Each place in a centrifuge's rotor has a removable pocket for one tube. Design that pocket. Datum: the centre of its round bottom, z along its axis towards the mouth.

It takes round-bottomed tubes, 17 x 100 mm, or an adapter 17 mm across for conical ones; both slide in by hand. The rotor offers a 22 mm hole with a flat seat at z 70, recessed to 25.4 mm. Below the seat, a cone and a saddle back the pocket on its outer side, 11 mm from its axis. Neighbouring pockets' axes are 28 mm apart at z 74.

The axis leans 33 degrees from upright. At 6,800 rpm a loaded place pulls outward with 1,000 N: 1,000 x sin 33 = 545 N along the axis and 840 N across it.

Tubes may break, so it is lifted out, washed and steamed at 121 °C. Our moulds open straight and may have one side core. Eight per machine make 16,000 a year.

The pocket hangs by a collar, so it drops in and lifts out without fastenings. The collar is 25 mm across and 4 mm thick. If it took all the axial load, its underside would bear 545 / 111 = 4.9 MPa, and polypropylene yields at about 30.

Medical polypropylene stands steam at 121 °C. The outside is 21.8 mm, 0.1 mm a side less than the rotor's hole. The bore narrows from 17.5 mm at the mouth to 17.2 at the bottom, which frees the moulding core and still guides a 17 mm tube. A 0.8 mm lead-in helps the tube enter. That leaves a wall of 2.15 to 2.3 mm; the rotor's saddle backs it against the 840 N across.

The bottom is a hemisphere of 8.6 mm radius inside, so it fits a round tube's 8.5 mm end closely.

The injection mould parts lengthwise, so the straight outside needs no draft. The core for the bore is the one side core.

The part in FreeCAD (millimetres):

```python
"""Tube sleeve. The pockets are sleeves that hang in the rotor and lift out for cleaning, in place of slanted cores"""

import math

import FreeCAD as App
import Part
from FreeCAD import Vector

POCKET_D = 17.5
POCKET_L = 74
SLEEVE_D, SLEEVE_SEAT, COLLAR_D, BOTTOM_R = 22, POCKET_L - 4, 25, 8.6

r, outside, collar = POCKET_D / 2, SLEEVE_D / 2 - 0.1, COLLAR_D / 2


def bottom_arc(radius):
    """Quarter circle about the origin, from the side down to the axis"""
    m = radius * math.sqrt(0.5)
    return Part.Arc(Vector(radius, 0, 0), Vector(m, 0, -m), Vector(0, 0, -radius)).toShape()


wall = Part.makePolygon([
    Vector(outside, 0, 0),
    Vector(outside, 0, SLEEVE_SEAT),
    Vector(collar, 0, SLEEVE_SEAT),
    Vector(collar, 0, POCKET_L),
    Vector(r + 0.8, 0, POCKET_L),
    Vector(r, 0, POCKET_L - 0.8),
    Vector(BOTTOM_R, 0, 0),
])
axis_line = Part.LineSegment(Vector(0, 0, -BOTTOM_R), Vector(0, 0, -outside)).toShape()
profile = Part.Wire(wall.Edges + [bottom_arc(BOTTOM_R), axis_line, bottom_arc(outside)])
pocket = Part.Face(profile).revolve(Vector(0, 0, 0), Vector(0, 0, 1), 360)

result = pocket
Part.show(result)
```
